Please design the lid for a drone's rear motor pods. It keeps grit and grass off the motor's screws and leads, and carries nothing except the push of a thumb, say 10 N.

The pod is a round cup, open below: 21.4 mm outside, 19.0 mm inside. Take its axis and lower face as datum, with z up into the pod and x pointing away from the aircraft. Two 3.0 mm bosses for 1.4 mm screws stand at radius 6.8 mm, 60 degrees either side of x, with their ends at z = 1.3. Screw heads are 2.7 mm across and 1.16 mm high and must not stand proud. Leads arrive from the -x side through a channel 8.6 mm wide, and need the full height above the lower face. The channel is open below as well; its own cover lies flush with the pod's lower face and ends 11.5 mm from the axis. The motor's own screw heads come down to z = 6.4.

The ground is 12 mm below the pod's lower face with the aircraft standing, so keep it shallow. We build 120,000 of these yearly.

A plain disc does most of the job: 21.4 mm across to match the pod and 1.2 mm thick, with a 0.5 mm chamfer round the lower edge. PC-ABS survives knocks on paving, and injection moulding gives the whole shape in one shot.

A disc alone does not reach the channel's cover. It leaves a slot between them, 0.8 mm wide in the middle and 1.7 mm at the channel's sides, which lets grit and grass in to the leads. So the plate has a tongue 11 mm wide, at its full 1.2 mm thickness, that runs out to x = -12.5 and laps the cover by 1 mm. The cover therefore goes on before the cap.

Two screws on one side of the centre do not locate a disc well, so a lip 1 mm high fits inside the pod with 0.1 mm of clearance. I cut it away over a 14 mm band along x, which leaves the leads' channel open and two arcs to centre the cap.

The screw heads are almost as deep as the plate. At each one a cup 5.1 mm across rises to z = 1.3, where it meets the boss. The head sits 1.4 mm deep, 0.24 mm below the surface, on 1.1 mm of plastic. The screws thus clamp solid material and cannot bow the plate.

The part in FreeCAD (millimetres):

```python
"""Pod cap."""

import math
import FreeCAD as App
import Part
from FreeCAD import Vector

WALL = 1.2
RIB = 1.0
RIB_DRAFT = 0.6
CLEAR_S = 1.6
SINK_S = 3.1
SEAT_S = 5.1
ARM_W = 11.0
POD_R = 10.7
POD_SCREW_R, POD_SCREW_ANGLE = 6.8, 60
COVER_T = 1.1
SUNK = 1.4  # depth of a sunk screw head
CAP_REACH = 12.5  # from the axis to the tongue's end, 1 mm past the end of the channel's cover


def tan(degrees):
    return math.tan(math.radians(degrees))


def polar(r, degrees):
    return r * math.cos(math.radians(degrees)), r * math.sin(math.radians(degrees))


def peg(d, at, z0, z1, draft=0.0):
    """A round boss or hole, d across at z0, that narrows toward z1."""
    base, way, h = Vector(*at, z0), Vector(0, 0, z1 - z0), abs(z1 - z0)
    if draft:
        return Part.makeCone(d / 2, d / 2 - h * tan(draft), h, base, way)
    return Part.makeCylinder(d / 2, h, base, way)


def sunk_seat(at, face, seat):
    """A screw seat sunk from the outer face to the level seat: the cup to add, and the counterbore and hole to cut."""
    way = math.copysign(1, seat - face)
    cup = peg(SEAT_S, at, seat + way * COVER_T, face, -RIB_DRAFT)
    sink = peg(SINK_S, at, seat, face - way, -RIB_DRAFT)
    clear = peg(CLEAR_S, at, seat - way, seat + way * 2 * COVER_T)
    return cup, [sink, clear]


POD_SCREWS = [polar(POD_SCREW_R, a) for a in (POD_SCREW_ANGLE, -POD_SCREW_ANGLE)]


def pod_seats():
    return [sunk_seat(at, -WALL, SUNK - WALL) for at in POD_SCREWS]


def pod_lid():
    """The plate that closes a pod from below, with a locating lip that leaves the arm's channel free."""
    plate = peg(2 * POD_R, (0, 0), 0, -WALL)
    rim = [e for e in plate.Edges if abs(e.CenterOfMass.z + WALL) < 0.01]
    plate = plate.makeChamfer(0.5, rim)
    # locating lip
    lip = Part.makeCylinder(POD_R - WALL - 0.1, RIB)
    lip = lip.cut(Part.makeCylinder(POD_R - WALL - 0.1 - RIB, RIB))
    lip = lip.cut(Part.makeBox(2 * POD_R, ARM_W + 3, RIB, Vector(-POD_R, -(ARM_W + 3) / 2, 0)))
    return plate.fuse(lip).removeSplitter()


cap = pod_lid()
# tongue that laps the channel's cover
tongue = Part.makeBox(CAP_REACH, ARM_W, WALL, Vector(-CAP_REACH, -ARM_W / 2, -WALL))
cap = cap.fuse(tongue).removeSplitter()
for cup, cuts in pod_seats():
    cap = cap.fuse(cup).removeSplitter()
    for tool in cuts:
        cap = cap.cut(tool)

result = cap.removeSplitter()
Part.show(result)
```
